Behind a coating machine, hoses hang over a horizontal steel tube, 16 mm across and 450 mm long. This part joins the middle of that tube to the top of an upright one, 20 mm across, whose end lies 16 mm below the horizontal tube's axis. Both tubes are painted. The hoses can pull down with 50 N at 200 mm to one side, and they tug a little on every stroke. The fitter must be able to centre the crossbar and turn it square to the machine on site, and then lock it. Sixty of these are needed a year, indoors among powder.

A welded tee couldn't be set on site, so this is a socket with two set screws. It is turned from 32 mm round bar, 58 mm long. A 30 mm deep bore takes the upright, and a cross hole takes the bar. Both holes have 0.5 mm of play, which leaves room for the paint.

The one-sided pull is 50 × 0.2 = 10 N m. The cross hole guides the bar over 32 mm, so its ends bear with about 10/0.032 = 310 N, which is little for steel. The wall round the upright is 5.75 mm, nearly one diameter of thread for its M6 screw; the other screw has 7.75 mm. Both come in from the same side, so one jig drills them and one key locks them.

Free-cutting steel suits a part that is all turning, drilling and tapping and has no weld. It is powder coated.

The part in build123d (millimetres):

```python
"""Tee clamp."""

from build123d import *

STEM_D = 20
HOSE_BAR_D = 16
TEE_D, TEE_BELOW, TEE_ABOVE = 32, 46, 12
TEE_SOCKET, TEE_PLAY = 30, 0.5
CUT = Mode.SUBTRACT


def point(axis, along, u, v):
    """The point so far along an axis; u and v are the other two coordinates, in the order x, y, z."""
    return {"X": (along, u, v), "Y": (u, along, v), "Z": (u, v, along)}[axis]


def boss(axis, d, start, end, at=((0, 0),), mode=Mode.ADD):
    with Locations(*[point(axis, (start + end) / 2, u, v) for u, v in at]):
        Cylinder(d / 2, abs(end - start), rotation={"X": (0, 90, 0), "Y": (90, 0, 0), "Z": (0, 0, 0)}[axis], mode=mode)


def holes(axis, d, start, end, at=((0, 0),)):
    boss(axis, d, start, end, at, CUT)


def rims(part, d):
    """The circular edges of one diameter."""
    return [e for e in part.edges().filter_by(GeomType.CIRCLE) if abs(e.radius - d / 2) < 1e-6]


TEE_SCREW_Z = (0, TEE_SOCKET / 2 - TEE_BELOW)

with BuildPart() as part:
    boss("Z", TEE_D, -TEE_BELOW, TEE_ABOVE)
    chamfer(rims(part, TEE_D), 1.5)
    holes("Z", STEM_D + TEE_PLAY, -TEE_BELOW, TEE_SOCKET - TEE_BELOW)
    chamfer(min(rims(part, STEM_D + TEE_PLAY), key=lambda e: e.arc_center.Z), 0.5)
    holes("X", HOSE_BAR_D + TEE_PLAY, -TEE_D, TEE_D)
    holes("Y", 6, 0, TEE_D, [(0, z) for z in TEE_SCREW_Z])  # set screws

result = part.part
```
